Under a lift-off deck hatch of a battery carrier lies 96 V switchgear, which must stay out of reach of anyone without a tool. The guard goes down through an opening of 1,310 × 905 mm and rests on a ledge at each short end, whose inner edges are 1,182 mm apart, with M6 threads at (±603, ±280) mm from the middle. The underside of the opening's rim is 14 mm above the tops of these ledges. Along one long edge the cell runs on under the rim for 80 mm to the carrier's side wall; toward the other, 386 mm from the middle, stands a lengthwise steel partition, its top 1 mm below the ledges' tops. The hatch's ribs hang 11 mm above the ledges, no live part comes within 250 mm below them, and nobody stands on the guard; one per carrier, 20 a year, in oil mist.

This is a cover and not a floor, so a galvanised sheet of 1.5 mm will do, with its long edges folded. It is laser-cut and folded to 1,300 × 895 mm, which leaves 5 mm all round to lift it through the opening, and its corners are rounded to 15 mm for the hands that do so.

Four 6.6 mm holes take button-headed M6 screws. Sheet and heads together stand under 5 mm above the ledges, well below the 11 mm at which the hatch's ribs hang.

The price of thin, unfolded sheet is sag. Taken as a strip between the ledges, it can hang about 50 mm under its own weight. The partition props it near one long edge, but the edge by the side wall hangs free. Even half that sag opens over 35 mm under the opening's rim, and a hand gets past the sheet to the switchgear without a tool. So both long edges are folded down by 25 mm over their middle 1,170 mm; beyond the folds the sheet is 7 mm narrower, so that the bends end at free edges. The folds pass between the ledges with 6 mm to spare at each end, hang clear of the partition by over 50 mm, and cut the edges' own sag to about 1 mm; a push of 100 N adds some 3 mm, which lets in a finger but no hand. Two 25 mm holes at (±500, 0) mm give fingers a hold to lift the stiffer sheet out; a finger reaches some 100 mm through them, well short of the live parts. The zinc coating serves as the finish, so the sheet isn't painted.

The part in FreeCAD (millimetres):

```python
"""Power guard. Screwed down under the hatch, so that the switchgear is reached only with a tool."""

import math

import FreeCAD as App
import Part
from FreeCAD import Vector

BAY = 1430
LEDGE_W = 120
ROOF_SCREW_DY = 280
ROOF_SCREW_IN = 12
BULKHEAD_T = 8
GUARD_L = 1300
GUARD_W = 895
GUARD_T = 1.5
FOLD_L = 1170  # between the ledges; without the folds a hand gets past the sagging edge
FOLD_H = 25
BEND_R = 2
FINGER_D = 25
FINGER_X = 500
CLEAR = {3: 3.4, 4: 4.5, 5: 5.5, 6: 6.6, 8: 9, 10: 11, 12: 13.5, 16: 17.5, 20: 22}


def corners(dx, dy):
    return [(x, y) for x in (-dx, dx) for y in (-dy, dy)]


def oblong(w, h, r, z0, z1):
    box = Part.makeBox(w, h, z1 - z0, Vector(-w / 2, -h / 2, z0))
    upright = [e for e in box.Edges if e.BoundBox.XLength < 0.01 and e.BoundBox.YLength < 0.01]
    return box.makeFillet(r, upright)


def boss(d, z0, z1, at):
    return [Part.makeCylinder(d / 2, z1 - z0, Vector(x, y, z0)) for x, y in at]


def channel(w, h, t, r):
    """The section of a sheet on y = 0 with both edges folded down."""
    x = w / 2
    c = x - t - r
    outer = (r + t) * math.sqrt(0.5)
    inner = r * math.sqrt(0.5)

    def line(x0, y0, x1, y1):
        return Part.LineSegment(Vector(x0, y0, 0), Vector(x1, y1, 0)).toShape()

    def arc(x0, y0, xm, ym, x1, y1):
        return Part.Arc(Vector(x0, y0, 0), Vector(xm, ym, 0), Vector(x1, y1, 0)).toShape()

    return Part.Face(Part.Wire([
        line(-x, t - h, -x, -r),
        arc(-x, -r, -c - outer, outer - r, -c, t),
        line(-c, t, c, t),
        arc(c, t, c + outer, outer - r, x, -r),
        line(x, -r, x, t - h),
        line(x, t - h, x - t, t - h),
        line(x - t, t - h, x - t, -r),
        arc(x - t, -r, c + inner, inner - r, c, 0),
        line(c, 0, -c, 0),
        arc(-c, 0, -c - inner, inner - r, t - x, -r),
        line(t - x, -r, t - x, t - h),
        line(t - x, t - h, -x, t - h),
    ]))


LEDGE_TAPS = [(way * ROOF_SCREW_DY, ROOF_SCREW_IN - LEDGE_W / 2) for way in (-1, 1)]
GUARD_LEDGE_DX = (BAY - BULKHEAD_T - LEDGE_W) / 2
GUARD_SCREWS = corners(GUARD_LEDGE_DX + LEDGE_TAPS[0][1], ROOF_SCREW_DY)

guard = oblong(GUARD_L, GUARD_W - 2 * (GUARD_T + BEND_R), 15, 0, GUARD_T)  # narrower at the ends, where the bends run out

section = channel(GUARD_W, FOLD_H, GUARD_T, BEND_R)
# section x along y, section y along z
section.Placement = App.Placement(Vector(-FOLD_L / 2, 0, 0), App.Rotation(Vector(1, 1, 1), 120))
guard = guard.fuse(section.extrude(Vector(FOLD_L, 0, 0))).removeSplitter()

holes = boss(CLEAR[6], 0, GUARD_T, GUARD_SCREWS)
holes += boss(FINGER_D, 0, GUARD_T, [(-FINGER_X, 0), (FINGER_X, 0)])
guard = guard.cut(Part.makeCompound(holes))

result = guard
Part.show(result)
```
